The rotor of a servo motor carries 20 bonded arc magnets, 86 g in all, and they need a guard that keeps them in place at 6,000 rpm and holds back any chip. As bonded, the magnets measure 46.26 mm across and fill 35 mm of length between two pressed rings of 46.6 mm diameter. The stator's bore around them is 48 mm, and at least 0.4 mm of air must remain on each side. The guard must not short the magnets' field, and sees up to 140 °C. It is bonded in place. Build 30,000 a year.

Between magnets and stator there is 0.87 mm a side, and 0.4 mm of that must stay air. A thin tube fits. It is cut from drawn stainless 304, which is hardly magnetic; plain steel would lead the field from pole to pole.

The tube is 47 mm outside with a 0.3 mm wall, which leaves 0.5 mm of air. Its 46.4 mm bore gives the adhesive 0.07 mm a side.

At 6,000 rpm the magnets press outward with 0.086 kg x 628² x 0.0218 m = 740 N in all. The wall's tension is that over 2π, 118 N, on 34.6 x 0.3 mm, or 11 MPa; its own mass adds 2 MPa. The wall is thus set by handling and drawn stock, not by strength.

A length of 34.6 mm leaves 0.2 mm at each end. The rings overlap the wall by 0.1 mm, so the sleeve cannot creep off.

The model, in FreeCAD:

```python
"""Magnet sleeve."""

import FreeCAD as App
import Part
from FreeCAD import Vector

SHEET = 0.5
SHEETS = 70
STACK = SHEET * SHEETS
ROTOR_D, SLEEVE_T, SLEEVE_L = 47, 0.3, STACK - 0.4  # its bore is 0.14 over the bonded magnets

inner_d = ROTOR_D - 2 * SLEEVE_T
outer_d = ROTOR_D
length = SLEEVE_L

tube = Part.makeCylinder(outer_d / 2, length).cut(Part.makeCylinder(inner_d / 2, length))

result = tube
Part.show(result)
```
